A heated print bed hangs out from two upright rails. One part joins everything: guide blocks and lifting nut behind, bed carrier in front.

Datum: middle of the carrier's top edge; x across, z up.

- Four guide blocks at x = ±450, z = 124 and -149; each has M8 threads on a 50 mm square, and a body 88 mm high.
- Nut bracket: M10 threads at x = ±46, z = -47 and -73.
- Carrier flange, z = -80 to 0: M12 screws at x = ±120 and ±400, z = -20 and -60. Its outer tubes stand at x = ±460. It has holes for two 6 mm dowels at x = ±190, z = -40.
- Steel heels for support arms, z = -235 to -95, out to x = ±505: M10 screws at x = ±494.5, z = -110 and -215.
- End stops meet the upper and lower edges at x = ±468.
- A switch in front has M4 screws at x = -449, z = 103 and 131; a switch flag behind has an M8 screw at x = -376, z = -190.
- Two bed cables pass through at x = 291 and 309, z = -40, in grommets for 14 mm holes.
- Load: the nut lifts 273 kg, with this plate and 100 kg on the bed. Of that, 232 kg hangs in front of the plate, centred 700 mm away.
- Ten a year.

The plate must be flat, as four guide blocks are screwed to it and would bind on a warped one. I start from ground aluminium tooling plate, so only outline and holes are left to make: sawn, drilled, then counterbored and reamed on the mill.

Its outline follows the neighbours. It is 1,010 mm wide, flush with the heels, and runs from z = -235, their lower end, to 170, just over the blocks' bodies. The outer tubes stand almost in line with the blocks, so the bed's moment goes nearly straight through.

The moment is 232 x 9.81 x 0.70 = 1,590 N m. With 125 mm from the middle of the flange screws to the middle of the heels, each of the four outer M12 screws is pulled with 3.2 kN. A thickness of 25 mm gives them 24 mm of thread in aluminium, and leaves 14 to 15 mm under the sunk heads of the other screws.

It weighs 27 kg; steel would be about 80. Two dowels carry the flange while its screws go in.

CAD program (CadQuery, mm):

```python
"""Back plate."""

import cadquery as cq

METRIC = {3: (0.5, 3.4, 5.5, 2.5, 6.5), 4: (0.7, 4.5, 7, 3, 8), 5: (0.8, 5.5, 8.5, 4, 9.5), 6: (1, 6.6, 10, 5, 11), 8: (1.25, 9, 13, 6, 14.5),
          10: (1.5, 11, 16, 8, 17.5), 12: (1.75, 13.5, 18, 10, 20), 16: (2, 17.5, 24, 14, 26), 24: (3, 26, 36, 19, 40)}
DRILL_POINT = 0.3  # height of a 118 degree point, in diameters
BLOCK_35 = (70, 112, 48, 50, 12)
DOWEL = 6
DOWEL_LENGTH = 16
DOWEL_TIGHT = 5.97
UPRIGHT_X = 450
Z_RANGE = (-987, 13)  # the bed's travel, down and up from where it is drawn
BACK_W, BACK_T, BACK_Z = 1010, 25, (-235, 170)
BED_Z = 1415
Z_BLOCK_Z = (-149, 124)
BRACKET_Z = -85
BRACKET_SCREWS = [(x, z) for x in (-46, 46) for z in (12, 38)]
TUBE_H = 80
FLANGE_SCREWS, FLANGE_DOWELS = [(x, z) for x in (-400, -120, 120, 400) for z in (-60, -20)], [(x, -TUBE_H / 2) for x in (-190, 190)]
HEEL_W = 21
HEEL_X = BACK_W / 2 - HEEL_W / 2
HEEL_BACK_SCREWS = (20, 125)
TERMINAL_X = 300
SWITCH, SWITCH_HOLES, LOW_SWITCH, TOP_SWITCH = (32, 34, 45), (-14, 14), (-382, 187), (-449, 117)
FLAG = 25
FLAG_GAP = 16
FLAG_AT = (-376, LOW_SWITCH[1] + SWITCH[2] / 2 + FLAG_GAP + FLAG / 2 - BED_Z - Z_RANGE[0])
CABLE_HOLE = 14
CABLE_PITCH = 18


def square(pitch, *centres):
    return [(u + i * pitch / 2, v + j * pitch / 2) for u, v in centres or [(0, 0)] for i in (-1, 1) for j in (-1, 1)]


def drilled(drill, drill_depth, diameter, depth):
    """A blind hole along +y that ends in the drill's point, opened to a diameter down to a depth."""
    return (
        cq.Workplane("XY")
        .polyline([
            (0, 0),
            (diameter / 2, 0),
            (diameter / 2, depth),
            (drill / 2, depth),
            (drill / 2, drill_depth),
            (0, drill_depth + DRILL_POINT * drill),
        ])
        .close()
        .revolve(360, (0, 0, 0), (0, 1, 0))
    )


def tapped(size, depth):
    """A blind thread, drilled three pitches deeper."""
    pitch = METRIC[size][0]
    return drilled(round(size - pitch + 0.01, 1), depth + 3 * pitch, size, depth)


def dowelled(diameter, depth):
    """A blind reamed hole, drilled a little deeper."""
    return drilled(DOWEL - 0.2, depth + 2, diameter, depth)


Z_BLOCKS = [(s * UPRIGHT_X, z) for s in (-1, 1) for z in Z_BLOCK_Z]
HEEL_BOLTS = [(s * HEEL_X, BACK_Z[0] + z) for s in (-1, 1) for z in HEEL_BACK_SCREWS]
BRACKET_BOLTS = [(x, BRACKET_Z + z) for x, z in BRACKET_SCREWS]
BED_CABLE_HOLES = [(TERMINAL_X + way * CABLE_PITCH / 2, -TUBE_H / 2) for way in (-1, 1)]
TOP_SWITCH_HOLES = [(TOP_SWITCH[0], TOP_SWITCH[1] + z) for z in SWITCH_HOLES]

plate = (
    cq.Workplane("XY", origin=(0, 0, BACK_Z[0]))
    .box(BACK_W, BACK_T, BACK_Z[1] - BACK_Z[0], centered=(True, False, False))
    .copyWorkplane(cq.Workplane("XZ"))
    .pushPoints(square(BLOCK_35[3], *Z_BLOCKS))
    .cboreHole(METRIC[8][1], METRIC[8][4], 10)
    .pushPoints(BRACKET_BOLTS)
    .cboreHole(METRIC[10][1], METRIC[10][4], 11)
    .pushPoints(FLANGE_SCREWS)
    .hole(12)  # M12
    .pushPoints(HEEL_BOLTS)
    .hole(10)  # M10
    .pushPoints(BED_CABLE_HOLES)
    .hole(CABLE_HOLE)
)

for x, z in TOP_SWITCH_HOLES:
    plate = plate.cut(tapped(4, 12).translate((x, 0, z)))
for x, z in FLANGE_DOWELS:
    plate = plate.cut(dowelled(DOWEL_TIGHT, DOWEL_LENGTH / 2).translate((x, 0, z)))

# the flag's thread enters from the other face
flag_thread = tapped(8, 17).rotate((0, 0, 0), (1, 0, 0), 180)
plate = plate.cut(flag_thread.translate((FLAG_AT[0], BACK_T, FLAG_AT[1])))

result = plate
```
